This part closes the rear of a tractor's sheet-steel cabinet and frames its service opening.

Heights are from the cabinet's lower edge, widths from its middle. The cabinet is 437.6 mm wide inside, and its sloping lid starts 628 mm up. An electronics plate 370 mm wide must pass through, reaching up to 527 mm. A battery 197 mm wide stands right across this plane, up to 43 mm, and has to come out too.

A lift-off door hangs on two hinge pins welded 209 mm to the left, at 255 and 550 mm. When shut, two tongues on its top edge, 50 × 1.2 mm and 130 mm either side, reach in at 614.4 mm and stop it from being lifted off. Below it, a removable panel is held by M4 screws at ±197.5 mm, 67 and 195 mm up. Hand forces and the door's weight act here; 100 a year.

The battery stands through this plane, so there can be no sill. The part becomes a portal: two posts and a lintel, laser-cut from 2 mm DC01 and welded between the cabinet's sides, which stiffen the slim posts.

The opening is 380 mm wide, 5 mm more than the electronics plate on each side, and reaches 603 mm up. That leaves posts of 28.8 mm. They are wide enough for the hinge pins' welds and for the pressed-in M4 nuts of the lower panel, in 5.4 mm holes. The opening's upper corners have a 12 mm radius.

The lintel is 24.8 mm high and holds two slots of 56 × 4.2 mm for the door's tongues. They give 3 mm of play at each end and 1.5 mm above and below, so that a door hung slightly off still shuts, yet can't rise off its pins.

The model, in build123d:

```python
"""Tower back. X forward, Y left, Z up from the floor; the cabinet's lower edge is at z = 155."""

from build123d import *

SIDES = (1, -1)  # left, right
SKIN = 1.2
THIN = 2
CLINCH = {4: 5.4, 5: 6.4}  # holes for self-clinching nuts
HALF = 220
TOWER_X = 165
TOWER_FOOT = 155
TOWER_TOP = 785
PAN_HALF = HALF - SKIN
BACK_IN = TOWER_X + THIN
OPENING = (190, 758)  # half width, lintel; no sill, so that the front battery comes out
DOOR_Z = (368, 770)
DOOR_TONGUES, DOOR_TONGUE = [s * 130 for s in SIDES], (7, 50)  # y; long, wide: they enter the lintel, so the shut door can't be lifted off
HATCH_SCREWS = [(s * 197.5, z) for s in SIDES for z in (222, 350)]


def across(x):
    """Sketch plane with (y, z) as its coordinates."""
    return Plane.YZ.offset(x)


def oblongs(plane, centres, w, h, radius=0):
    with BuildSketch(plane) as sketch:
        with Locations(*centres):
            RectangleRounded(w, h, radius) if radius else Rectangle(w, h)
    return sketch.sketch


def discs(plane, centres, d):
    with BuildSketch(plane) as sketch:
        with Locations(*centres):
            Circle(d / 2)
    return sketch.sketch


def holes(plane, centres, d, reach=10):
    """Holes that reach both ways from the plane."""
    extrude(discs(plane.offset(-reach), centres, d), amount=2 * reach, mode=Mode.SUBTRACT)


def windows(plane, centres, w, h, radius=0, reach=10):
    extrude(oblongs(plane.offset(-reach), centres, w, h, radius), amount=2 * reach, mode=Mode.SUBTRACT)


def block(xs, ys, zs, mode=Mode.ADD):
    with Locations(tuple(sum(v) / 2 for v in (xs, ys, zs))):
        Box(*(abs(v[1] - v[0]) for v in (xs, ys, zs)), mode=mode)


half, lintel = OPENING
with BuildPart() as back:
    block((TOWER_X, BACK_IN), (-PAN_HALF, PAN_HALF), (TOWER_FOOT, TOWER_TOP - THIN - 0.2))
    windows(across(TOWER_X), [(0, lintel / 2)], 2 * half, lintel, 12)
    holes(across(TOWER_X), HATCH_SCREWS, CLINCH[4])
    windows(across(TOWER_X), [(y, DOOR_Z[1] - SKIN / 2) for y in DOOR_TONGUES], DOOR_TONGUE[1] + 6, SKIN + 3, 1)

result = back.part
```
